A brass-coloured shield is wanted for the left back leg of a display leopard, wrapping the back of the thigh and covering the leg's outside. It mounts on a block 20 mm long and 6 mm wide, with two M3 threads 14 mm apart along the leg. Measured from the midpoint between those threads, the moving leg parts reach 14 mm outward. The end of the hip axle, 4 mm thick, reaches 20 mm outward; as the leg moves, the axle's centre runs on a 22 mm radius about a point 17.6 mm up the leg from that midpoint and 22.5 mm over the block's face. The guard may go 25 mm outward, 15 mm inward, 55 mm down the leg and 45 mm up over it from the block's face. It shields the leg, so a 30 N knock anywhere on it must leave no lasting bend, and its corners must not cut. Used indoors; 200 a year.

One folded sheet can do it: a strip on the block, a 15° ridge, then a 75° fold, so that the shield stands parallel to the leg. Its inner face lies 17.7 mm out, 3.7 mm clear of the moving parts. The hip axle reaches farther out than that, but passes beside the shield, about 4 mm off its upper corner.

The knock sets the thickness. Between block and shield the sheet narrows to a neck 11.4 mm wide. A push of 30 N at the shield's top acts on a 37 mm lever, 1.1 N m. In 1.5 mm sheet that is about 260 MPa, which half-hard brass C260 bears. In 0.8 mm it would be 3.5 times as much, and the guard would stay bent.

The knock also sets the length of the strip's tail, which runs on down the leg past the block. It is 4.3 mm wide and ends 34 mm down the leg from the midpoint between the threads, so 30 N at its end acts on a 12 mm lever: about 220 MPa, where half-hard C260 yields near 360 MPa. A tail 12 mm longer would double the lever and take about 440 MPa, and would stay bent.

The outline, louvres and two 3.2 mm holes are cut by laser before folding. An 8 mm slot on the main fold eases the bend. The outline's points are rounded to 0.6 mm, and tumbling takes off the burrs.

The part in build123d (millimetres):

```python
"""Left hind guard. x runs down the leg, y outward, and z from the strip's outer face toward the block; the midpoint between the block's threads, on its face, is at (14, 0, 1.5)."""

import math
from build123d import *

def polar(length, angle):
    return Vector(length, 0).rotate(Axis.Z, angle)


def heading(start, end):
    return math.degrees(math.atan2((end - start).Y, (end - start).X))


def on(origin, angle, *local):
    """A point of a link that lies at origin and points along angle."""
    return origin + Vector(*local).rotate(Axis.Z, angle)


def allowance(angle, thickness):
    return math.radians(abs(angle)) * thickness * (1 + K_FACTOR)


def row(start, pitch, count):
    return [start + k * pitch for k in range(count)]


ZERO = Vector(0, 0)
LEFT, RIGHT = 1, -1
SIDES = {LEFT: "left", RIGHT: "right"}
BAR_T = 2
BRASS_T = 0.8
GUARD_T = 1.5  # bears a knock of 30 N on the shield
K_FACTOR = 0.38  # all bends have an inner radius of one thickness
M3_CLEAR = 3.2
METAL_TIGHT = 0.03
PIVOT_PLAY = 0.05
END_PLAY = 0.15  # a side, so that a bar 8% over its thickness still swings
BUSH_FLANGE_T = 0.5
JOURNAL_L = BAR_T + 2 * END_PLAY
LAYER = BAR_T + BUSH_FLANGE_T + END_PLAY
FRAME_INSIDE = 26
FRAME_Y = (FRAME_INSIDE + BAR_T) / 2
FRAME_FACE = FRAME_Y + BAR_T / 2
LEG_Y = [34.8 + k * LAYER for k in range(4)]
REAR_SHAFT = Vector(0, 188)
REAR_ANGLE = 147
FOLD_Y = 13.5
FOLD_SLOT_W = 1.4
TIP_R = 0.6  # the points of the armour are rounded, so that they don't cut
LAND = 0.8  # an outline crosses a fold squarely, this far to each side
HIP = Vector(-65, 174)
SLEEVE_D, THIGH_SEAT_D, ROCKER_D = 8, 7, 6  # a sleeve is its thigh's long hub, and the rocker swings on its end
SLEEVE_END = LEG_Y[1] - BAR_T / 2
SLEEVE_STEPS = [(THIGH_SEAT_D + METAL_TIGHT, BAR_T + BUSH_FLANGE_T), (ROCKER_D - PIVOT_PLAY, JOURNAL_L)]
HIP_SLEEVE = [(SLEEVE_D, SLEEVE_END - FRAME_FACE - END_PLAY), *SLEEVE_STEPS]
HIND = dict(
    name="Hind", axle=HIP, shaft=REAR_SHAFT, flat=REAR_ANGLE, hand=1, joints=("hip", "knee", "hock"), sleeve=("Hip sleeve", HIP_SLEEVE), collar=90,
    upper_rod=73.5, lower_rod=67, tie=78.5, tendon=57,
    rocker_top=Vector(27.5, 0), rocker_heel=polar(22, 45), tie_bow=Vector(19, -5.5),
    thigh=54, thigh_rod=polar(20, -8), thigh_tendon=Vector(36, -2),
    shin=52, shin_tie=Vector(40, -1), foot=56, foot_tendon=Vector(-9.5, -7.5), toe_angle=25,
    tie_y=LEG_Y[1], tendon_y=LEG_Y[2], foot_y=LEG_Y[0], shin_plate=20, nuts_out=(),
    guard=Vector(10, -20.5), guard_angle=17, guard_block=14, guard_edge=18.5, guard_louvres=row(37.5, 6.5, 3), guard_on="tie",
)
GUARD_SCREWS = (-7, 7)
GUARD_RIDGE, GUARD_RIDGE_ANGLE, GUARD_LAND, GUARD_SLOT_W = 6.2, 15, 1.6, 2.8


def eyes(radius, *places, mode=Mode.ADD):
    with Locations(*places):
        Circle(radius, mode=mode)


def holes(diameter, *places):
    eyes(diameter / 2, *places, mode=Mode.SUBTRACT)


def chain(*knots, mode=Mode.ADD):
    """Round-ended tapered bars through knots of (place, radius)."""
    for (a, a_r), (b, b_r) in zip(knots, knots[1:]):
        a, b = Vector(a), Vector(b)
        way, flare = heading(a, b), math.degrees(math.acos((a_r - b_r) / (b - a).length))
        a1, a2, b1, b2 = (p + polar(r, way + s * flare) for p, r in ((a, a_r), (b, b_r)) for s in (1, -1))
        with BuildLine() as rim:
            Line(a1, b1)
            ThreePointArc(b1, b + polar(b_r, way), b2)
            Line(b2, a2)
            ThreePointArc(a2, a - polar(a_r, way), a1)
        add(Face(rim.wire()), mode=mode)


def shape(points, mode=Mode.ADD):
    points = [Vector(p) for p in points]
    clockwise = sum(a.cross(b).Z for a, b in zip(points, points[1:] + points[:1])) < 0
    Polygon(*(points[::-1] if clockwise else points), align=None, mode=mode)


def slot(start, end, width):
    chain((start, width / 2), (end, width / 2), mode=Mode.SUBTRACT)


def blunt(builder):
    """Rounds the points of an outline."""
    face = builder.face()
    def pointed(corner):
        one, other = [e.tangent_at(k) * (1 - 2 * k) for e in face.edges() for k in (0, 1) if (e.position_at(k) - Vector(corner)).length < 1e-4]
        return one.get_angle(other) < 100 and face.is_inside(Vector(corner) + (one + other) * 0.1)
    fillet([v for v in builder.vertices() if pointed(v)], TIP_R)


def fold_slots(spans, origin=Vector(0, FOLD_Y), angle=0, sides=SIDES, width=FOLD_SLOT_W):
    """Slots along a fold leave short bridges, which bend easily."""
    for start, end in spans:
        ends = [on(origin, angle, x, 0) for x in (start + width / 2, end - width / 2)]
        for side in sides:
            slot(*[(p.X, side * p.Y) for p in ends], width)


def folds(start, end, angle, sides=SIDES):
    """A fold and its mirror image. What lies left of a fold's line turns up by its angle."""
    (x0, y0, *_), (x1, y1, *_) = start, end
    return [(Vector(x0, y0), Vector(x1, y1), angle) if side > 0 else (Vector(x1, -y1), Vector(x0, -y0), angle) for side in sides]


def folded(blank, bends, thickness=BRASS_T):
    """Bends a flat blank. The panel at the origin stays flat, and a panel's own bend comes before those that it carries."""
    frames = [Plane((a + b) / 2, x_dir=b - a, z_dir=(0, 0, 1)) for a, b, _ in bends]
    zones = [Face.make_rect((b - a).length, allowance(angle, thickness), frame) for frame, (a, b, angle) in zip(frames, bends)]
    panels = list((blank - zones).faces())
    poses = {min(range(len(panels)), key=lambda k: panels[k].distance_to(ZERO)): Location()}
    bridges = []
    for frame, zone, (start, end, angle) in zip(frames, zones, bends):
        half, centre = allowance(angle, thickness) / 2, 2 * thickness if angle > 0 else -thickness
        beside = [k for k, p in enumerate(panels) if p.distance_to(zone) < 1e-4]
        parent = next(poses[k] for k in beside if k in poses) * frame.location
        for k in beside:
            poses.setdefault(k, parent * Pos(0, -half, centre) * Rot(angle, 0, 0) * Pos(0, -half, -centre) * frame.location.inverse())
        for bridge in (Edge.make_line(start, end) & blank).edges():
            middle = frame.to_local_coords(bridge.center()).X
            section = Face.make_rect(bridge.length, thickness, Plane.XZ.shift_origin((middle, 0, thickness / 2)).offset(half))
            bridges.append((section.moved(parent), Axis((0, -half, centre), (angle, 0, 0)).located(parent), abs(angle)))
    with BuildPart() as piece:
        for k, pose in poses.items():
            extrude(panels[k].moved(pose), thickness, dir=Plane(pose).z_dir)
        for section, axis, angle in bridges:
            revolve(section, axis, angle)
    return piece.part


def guard_blank(leg, hand):
    """A guard wraps round the back of a thigh or the front of an upper arm, and ends in a shield outside the leg. x runs down the leg."""
    flip = lambda points: [(x, hand * y) for x, y in points]
    ridge, edge, land = GUARD_RIDGE, leg["guard_edge"], GUARD_LAND
    with BuildSketch() as blank:
        if leg is HIND:
            shape(flip([(3.5, -11.5), (12, -9.5), (48, -10), (48, -5.5), (36, -5.5), (31, -1), (31, ridge + LAND), (36, 11.5), (58, 11.5), (60, edge - land), (60, edge + land),  # the narrow tail ends at x = 48, so that it bears the knock too
                        (63, 29), (57, 31), (61, 41), (48, 53), (44, 49), (34, 51), (23.5, 45), (31, 36), (32, 28), (27, 24.5), (25, edge + land), (25, edge - land),
                        (22, 15.5), (3.5, 15), (2, ridge + LAND), (2, ridge - LAND)]))
            blunt(blank)
            shape(flip([(10, 10), (14.5, 10), (15.5, 12.5), (11.5, 12.8)]), Mode.SUBTRACT)
            shape(flip([(23, -7.5), (29, -7.5), (27.5, -3.5), (23, -3.5)]), Mode.SUBTRACT)
            shape(flip([(5.5, -8.5), (8, -7.5), (7.5, -3.5), (5, -4.5)]), Mode.SUBTRACT)
            spans, eye = [(44, 52)], (39, 43)
        else:
            shape(flip([(3, -3.3), (38, -3.3), (43, 1), (43, ridge + LAND), (44, edge - land), (44, edge + land), (47, 27), (43, 29), (44, 41), (32, 54), (24, 61),
                        (22, 53), (13, 48), (11, 41), (2, 31), (6, 24), (3, edge + land), (3, edge - land), (0, 10), (0, ridge - LAND)]))
            blunt(blank)
            spans, eye = [(11, 19), (28, 36)], (26, 44)
        for x in leg["guard_louvres"]:
            shape(flip([(x + dx, edge + dy) for dx, dy in ((0, 6.5), (2.2, 6.5), (4.7, 16.5), (2.5, 16.5))]), Mode.SUBTRACT)
        shape(flip([(eye[0] + dx, eye[1] + dy) for dx, dy in ((-6, 0), (-2, 4), (6, 3), (11, -2), (2, -2.5))]), Mode.SUBTRACT)
        fold_slots(spans, Vector(0, edge), sides=[hand], width=GUARD_SLOT_W)
        holes(M3_CLEAR, *[(leg["guard_block"] + x, 0) for x in GUARD_SCREWS])
    return blank.sketch, folds((-1, ridge), (45, ridge), GUARD_RIDGE_ANGLE, [hand]) + folds((2, edge), (62, edge), 90 - GUARD_RIDGE_ANGLE, [hand])


result = folded(*guard_blank(HIND, 1), GUARD_T)
```
